- Carries the screw that tells a sensor a tilting mandrel has come level, and guides the mandrel's end into line.
- Datum: lower fixing hole on the mandrel's flat front face; distances run up toward its top end.
- Fixing: two M5 threads in the mandrel, at 0 and 17 mm. The mandrel itself ends at 27.
- Sensor screw: M6, adjustable, locked with a nut, square to the tab at 43.
- Guide: a fixed mouth 20.8 mm wide with a chamfered rim; its back wall is at 55.5 when level. The sensor needs the screw within 0.4 mm of centre.
- Load: only the sideways push as the mouth centres the mandrel.
- 60 a year, indoors.

Two jobs meet here: the tab's edges do the guiding, and its thread holds the screw. The width follows from the first. At 20 mm in a 20.8 mm mouth it can be at most 0.4 off centre, just what the sensor allows.

I take 6 mm 304 plate, so the M6 screw gets a thread as long as its diameter before the lock nut goes on. The plate is also stiff edgewise, which is how the mouth pushes it. It runs on to 49.5 mm, past the screw, and stops 6 mm short of the mouth's back wall. Its corners are rounded to 3 mm.

A flat laser-cut strip with one tapped hole and two countersunk ones does everything; no bend is needed.

The part in CadQuery (millimetres):

```python
"""Trip tab.

x runs up the mandrel from the tab's lower end, which lies 9 mm below the datum hole; z = 0 is the face that lies on the mandrel.
TAB_Z, TAB_SCREW_Z and TRIP_Z are heights on the machine's frame while the mandrel hangs; the datum hole is at 201 there.
"""

import cadquery as cq

TAB_Z, TAB_L, TAB_W, TAB_T, TAB_SCREW_Z = 192, 58.5, 20, 6, (201, 218)
TRIP_Z = 244
CLEAR = {3: 3.2, 4: 4.5, 5: 5.5, 6: 6.6, 8: 9, 10: 10.5}
SUNK = 2.24  # ISO 10642 head, in diameters

tab = (
    cq.Workplane("XY")
    .box(TAB_L, TAB_W, TAB_T, centered=(False, True, False))
    .edges("|Z")
    .fillet(3)
    .faces(">Z")
    .workplane(origin=(0, 0, TAB_T))
    .pushPoints([(TRIP_Z - TAB_Z, 0)])
    .hole(6)
    .pushPoints([(z - TAB_Z, 0) for z in TAB_SCREW_Z])
    .cskHole(CLEAR[5], SUNK * 5, 90)
)

result = tab
```
